- Rocking jaw carrier of a portable spot welder: it holds the upper arm, turns on a pin and carries the weld current.
- Datum: the pin's axis, with the jaws closed. The pin is 8 mm, in head walls whose inner faces are 67 mm apart; 1 mm shims go at the sides.
- The arm is a 20 mm copper bar. Its axis is 48.3 mm above the datum, and its rear end 19 mm ahead. It must slide and turn for setting, then hold firmly.
- Two links push on an 8 mm pin, 62 mm above the datum and 4 mm ahead. There are 13 mm between them.
- A flexible lead, 36 mm wide, is screwed on from behind with two M6 screws 19 mm apart, 44 mm above the datum. Its contact plane is 10 mm behind the datum.
- Loads: 1,300 N upward, 130 mm ahead; 2.8 kN from the links. Up to 7,000 A for about a second.
- The arm's end passes through a window 37 mm wide; there are 52 mm behind it.
- 3,000 a year.

One piece has to be lever, clamp and conductor. Brass CW617N does all three and forges well. A hot forging on its side gives the shape with 3 to 4 degrees of draft, and machining is left to the socket's face, the bores, the slit and the lead's pad.

The arm sits 28 mm deep in a 27 mm barrel. A 1.5 mm saw slit and an M6 screw across a lug close the barrel on it. Where the barrel runs into the web, 1,300 N × 106 mm makes 138 N·m. That is about 105 MPa in the barrel, even without help from the arm inside.

Below the barrel, the web narrows toward the pin as the bending falls. The hub is 64.8 mm long, so the pin's play lets the tip wobble only a little. It tapers from 17 mm at the middle, which lets it leave the die.

A 12 mm lug fits between the links. The lead's pad is milled flat for contact, with two M6 threads 13.6 mm deep.

CAD program (CadQuery, mm):

```python
"""Upper holder, with the jaws closed.

The brief's datum, the pin's axis, is at x = 130, z = 87 here. x runs to the rear and z up; the near side is toward -y.
"""

from math import radians, tan
import cadquery as cq

FORGE_DRAFT = 4
ARM_D = 20
ARM_FLAT = 6
TIP_L = 40
LOCK_NUT_H = 6.8
LOWER_Z = 36.5
UPPER_Z = LOWER_Z + 2 * (ARM_FLAT + TIP_L) + LOCK_NUT_H
SOCKET_X, SOCKET_D, SOCKET_L, BORE_L, SOCKET_STOCK = 83, 27, 33, 28.5, 1
PINCH_X, PINCH_Z, PINCH_HALF, LUG_H, LUG_L = 9.5, 16.5, 8, 22.5, 19
SLIT, SAW_D, SAW_X, SAW_Z = 1.5, 80, -6, 36
HUB_D = 17
HUB_HALF = 32.4
LUG_HALF = 6
WEB = [(106, 138, 4), (106, 127, 6), (124, 84, 4), (137, 84, 4), (137, 138, 4)]
LINK_LUG = [(112, 130, 3), (118, 158, 9), (134, 158, 8), (137, 130, 3)]
PAD_X, PAD_Z, PAD_H = 140, 131, 17
TAP_DEPTH = 13.6
TAP_DRILLED = 15.2
ROCKER_PIVOT = cq.Vector(130, 0, 87)
PIN_D = 8
ROCKER_EYE = cq.Vector(-4, 0, 62)  # from its pivot
LEAD_SCREW_Y = 9.5
LEAD_W = 36


def outline(corners):
    """A face from corners (u, v, radius)."""
    points = [c[:2] for c in corners]
    sketch = cq.Sketch().polygon(points + points[:1])
    for u, v, radius in corners:
        if radius:
            sketch = sketch.reset().vertices(cq.selectors.NearestToPointSelector((u, v, 0))).fillet(radius)
    return sketch.reset()


def oblong(u0, u1, v0, v1, radius=0):
    return [(u0, v0, radius), (u1, v0, radius), (u1, v1, radius), (u0, v1, radius)]


def slab(corners, half, edge=0):
    """The near half of a body: its side view drawn out with draft, and rounded at its outer edges."""
    body = cq.Workplane("XZ").placeSketch(outline(corners)).extrude(half, taper=FORGE_DRAFT)
    return body.faces("<Y").edges().fillet(edge) if edge else body


def socket():
    """An arm's socket as forged, along x, with its ribbed pinch lug upward."""
    front = -SOCKET_STOCK - 1
    right = [(SOCKET_D / 2 - 0.3, 0), (SOCKET_D / 2 - 0.8, 4), (PINCH_HALF + 0.5, LUG_H)]
    ribs = (
        cq.Workplane("YZ", origin=(-5, 0, 0))
        .polyline(right + [(-u, v) for u, v in reversed(right)])
        .close()
        .extrude(30)
    )
    barrel = (
        cq.Workplane("YZ", origin=(-5, 0, 0))
        .circle(SOCKET_D / 2)
        .extrude(45)
        .intersect(slab(oblong(front, SOCKET_L, -20, 20), 20))
    )
    return (
        slab(oblong(front, 4, 0, LUG_H, 1.5), 14)
        .union(slab(oblong(LUG_L - 4, LUG_L + 0.5, 0, LUG_H, 1.5), 14))
        .intersect(ribs)
        .union(slab(oblong(0, LUG_L - 1, 0, LUG_H, 1.5), PINCH_HALF))
        .union(barrel)
        .mirror("XZ", union=True)
    )


def drilled(d, depth, drill, drill_depth, point=140):
    """A blind hole along x, reamed or tapped to d, that ends in the drill's point."""
    tip = drill_depth + drill / 2 / tan(radians(point / 2))
    return (
        cq.Workplane("XY")
        .polyline([(0, 0), (tip, 0), (drill_depth, drill / 2), (depth, drill / 2), (depth, d / 2), (0, d / 2)])
        .close()
        .revolve(360, (0, 0, 0), (1, 0, 0))
    )


def socket_cuts():
    """What is cut from a socket: its face, the bore, the slit and the M6 pinch screw's hole, whose head is on the far side."""
    face = cq.Workplane("XY").box(5, 40, 50, centered=False).translate((-5, -20, -20))
    slit = cq.Workplane("XZ").center(SAW_X, SAW_Z).circle(SAW_D / 2).extrude(SLIT / 2, both=True)
    pinch = cq.Workplane("XZ").center(PINCH_X, PINCH_Z)
    return (
        face.union(drilled(ARM_D, BORE_L, ARM_D - 0.3, BORE_L + 0.5))
        .union(slit)
        .union(pinch.circle(6 / 2).extrude(12))
        .union(pinch.circle(6.6 / 2).extrude(-12))
    )


def upper_forging():
    pad = oblong(PAD_X - 20, PAD_X + 2.5, PAD_Z - PAD_H / 2, PAD_Z + PAD_H / 2, 3)
    hub = (
        cq.Workplane("XZ", origin=ROCKER_PIVOT.toTuple())
        .circle(HUB_D / 2)
        .extrude(HUB_HALF, taper=3)
        .faces("<Y")
        .edges()
        .fillet(1.5)
    )
    return (
        slab(WEB, 12, 2)
        .union(slab(LINK_LUG, LUG_HALF, 1.5))
        .union(slab(pad, LEAD_W / 2, 1.5))
        .union(hub)
        .mirror("XZ", union=True)
        .union(socket().translate((SOCKET_X, 0, UPPER_Z)))
    )


holder = upper_forging().cut(socket_cuts().translate((SOCKET_X, 0, UPPER_Z)))

# the pad's face
holder = holder.cut(cq.Workplane("YZ", origin=(PAD_X, 0, PAD_Z)).rect(2 * LEAD_W, 2 * PAD_H).extrude(10))

pins = [(at.x, at.z) for at in (ROCKER_PIVOT, ROCKER_PIVOT + ROCKER_EYE)]
holder = holder.cut(cq.Workplane("XZ").pushPoints(pins).circle(PIN_D / 2).extrude(40, both=True))

tapped = drilled(6, TAP_DEPTH, 5, TAP_DRILLED).rotate((0, 0, 0), (0, 0, 1), 180)
for y in (-LEAD_SCREW_Y, LEAD_SCREW_Y):
    holder = holder.cut(tapped.translate((PAD_X, y, PAD_Z)))

result = holder
```
